- Outer skin of the operator's console on the front of a press.
- Datum: y from the stand's front face, to the rear; z from the floor; mm.
- It meets the upright frame face at y 60.
- Separate plates are welded inside it: one at each end, and a 3 mm one at the back, which four M6 screws hold to that face.
- A separate button plate, 390 x 80, lies on it, tilted 30 degrees toward the operator and held by M4 screws on 374 x 64.
- Behind that plate three switch blocks, 30 wide and 38 long, reach 40 deep, at the middle and 137.5 to each side. Cables run below them.
- Above: the table, underside z 785, front edge y 49. Below: the frame's base plate, top z 643.4, front edge y 52.
- To each side, 250 from the middle is free.
- Loads: hands, all shift long, and a blow on the stop button.
- Dusty workshop, 150 a year.

One folded sheet makes top, slope, front and underside, so no seam faces the operator. It is 1.9 mm DC01, laser-cut, bent three times and coated.

The slope is 100 mm long, which takes the 80 mm plate with 10 mm to spare above and below. The shell is 415 mm wide for the 390 mm plate. The front then turns back at a right angle to the slope for 76 mm, and leaves room under the switch blocks for cables. The top at z 765 stays 20 mm below the table, and the underside at z 649 clears the base plate by nearly 6 mm.

A single 356 x 62 mm window lets all three switch blocks through, so the round holes need cutting only in the button plate, which also covers the window.

The sheet would give an M4 screw fewer than three turns of thread. Four 5.4 mm holes therefore take clinch nuts, masked during coating.

CAD program (FreeCAD, mm):

```python
"""Console shell."""

import math
import FreeCAD as App
import Part
from FreeCAD import Vector

SIDES = (-1, 1)
clinch_hole = 5.4  # self-clinching nut M4
sheet = 1.9  # covers and console
sheet_r = 2
frame_front = 60
console_w, console_top, console_tilt, console_slope, console_face = 415, 765, 30, 100, 76
tilt_cos, tilt_sin = math.cos(math.radians(console_tilt)), math.sin(math.radians(console_tilt))
console_nose = (-console_slope * tilt_cos, console_top - console_slope * tilt_sin)
console_chin = (console_nose[0] + console_face * tilt_sin, console_nose[1] - console_face * tilt_cos)
panel_window = (356, 62)
panel_screws = [(sx * 187, sy * 32) for sx in SIDES for sy in SIDES]
on_slope = App.Placement(Vector(0, console_nose[0] / 2, (console_top + console_nose[1]) / 2),
                         App.Rotation(Vector(1, 0, 0), console_tilt))


def outline(points, x):
    """A face at x through corners (y, z) or (y, z, radius)."""
    corners = [Vector(x, p[0], p[1]) for p in points]
    runs = []  # start, middle and end of each corner's arc
    for i, (point, corner) in enumerate(zip(points, corners)):
        if len(point) == 2:
            runs.append((corner,))
            continue
        radius = point[2]
        a = (corners[i - 1] - corner).normalize()
        b = (corners[(i + 1) % len(corners)] - corner).normalize()
        half = a.getAngle(b) / 2
        trim = radius / math.tan(half)
        middle = corner + (a + b).normalize() * (radius / math.sin(half) - radius)
        runs.append((corner + a * trim, middle, corner + b * trim))
    edges = []
    for run, following in zip(runs, runs[1:] + runs[:1]):
        if len(run) == 3:
            edges.append(Part.Arc(*run).toShape())
        edges.append(Part.LineSegment(run[-1], following[0]).toShape())
    return Part.Face(Part.Wire(edges))


def folded(path, t):
    """Corners of a bent sheet's section. The path is one face, with the inside radius at each bend; the metal lies to its left."""
    ways = [(Vector(b[0], b[1], 0) - Vector(a[0], a[1], 0)).normalize() for a, b in zip(path, path[1:])]
    near, far = [], []
    for point, a, b in zip(path, [ways[0], *ways], [*ways, ways[-1]]):
        other = Vector(point[0], point[1], 0) + Vector(-a.y - b.y, a.x + b.x, 0) * (t / (1 + a.dot(b)))
        turns_left = a.cross(b).z > 0
        near.append((*point[:2], *(r + t * turns_left for r in point[2:])))
        far.append((other.x, other.y, *(r + t * (not turns_left) for r in point[2:])))
    return near + far[::-1]


console_section = folded([(frame_front, console_top), (0, console_top, sheet_r), (*console_nose, sheet_r),
                          (*console_chin, sheet_r), (frame_front, console_chin[1])], sheet)

shell = outline(console_section, -console_w / 2).extrude(Vector(console_w, 0, 0))

# the cutters stand 1 mm proud of the sheet on both sides
window_w, window_h = panel_window
window = Part.makeBox(window_w, window_h, sheet + 2, Vector(-window_w / 2, -window_h / 2, -sheet - 1))
window = window.makeFillet(5, [e for e in window.Edges if e.BoundBox.ZLength > 1])
holes = [Part.makeCylinder(clinch_hole / 2, sheet + 2, Vector(x, y, -sheet - 1)) for x, y in panel_screws]

result = shell.cut([cutter.transformed(on_slope.toMatrix()) for cutter in [window, *holes]])
Part.show(result)
```
